A swivel castor steadies each side of a pallet stacker's drive end. Design the shelf it hangs from. The datum is the castor's swivel axis.

- Castor: top plate 175 x 140 mm, M12 holes at 140 x 110 mm, long side along the truck. It carries up to 500 kg, and its wheel stands 30 mm off the axis in any direction.
- The screws can only go in from below. Thin spacers between castor and shelf come out over the years.
- A bulkhead stands 122 mm behind the axis. The body's side wall is 112 mm outboard and flat until 90 mm ahead of the axis.
- A steered drive unit sweeps a 140 mm radius about a point 40 mm ahead and 275 mm inboard.
- One shelf a side, 300 a year; one part for both sides if possible.

With a wall on two sides, a flat plate welded along both edges is enough. I laser-cut it from 12.7 mm S235.

Suppose the side wall's weld took everything, with the wheel swung inboard. Then 4,900 N x 142 mm over 212 x 12.7² / 6 gives 122 MPa, about half of yield. The bulkhead weld lowers that further.

The four holes are tapped M12 right through the plate, about one diameter of thread. The screws come up from below, and as spacers are removed their tips simply rise above the shelf.

The plate ends 89.5 mm ahead of the axis, where the wall is still flat, and 110 mm inboard. That leaves 25 mm to the turning drive unit. The inner front corner is cut back. Nothing on the plate has a top or bottom, so the same piece turned over serves the other side.

The part in CadQuery (millimetres):

```python
"""Castor shelf."""

import cadquery as cq


def both(u):
    return (-u, u)


def grid(us, vs):
    return [(u, v) for u in us for v in vs]


T8 = 7.94
T13 = 12.7
HALF = 395
INNER = HALF - T8
REAR_X = 260
BAY_X = REAR_X + T13
CASTOR_X = 395
CASTOR_Y = 275
CASTOR_PLATE = (175, 140)
CASTOR_HOLES = grid(both(70), both(55))

back, front, edge = BAY_X - CASTOR_X, CASTOR_PLATE[0] / 2 + 2, INNER - CASTOR_Y

shelf = (
    cq.Workplane("XY")
    .polyline([(back, -110), (40, -110), (front, -75), (front, edge), (back, edge)])
    .close()
    .extrude(T13 / 2, both=True)
    .edges(cq.selectors.NearestToPointSelector((40, -110, 0)))
    .fillet(30)
    .edges(cq.selectors.NearestToPointSelector((front, -75, 0)))
    .fillet(20)
    .faces(">Z")
    .workplane(origin=(0, 0, 0))
    .pushPoints(CASTOR_HOLES)
    .hole(12)
)

result = shelf
```
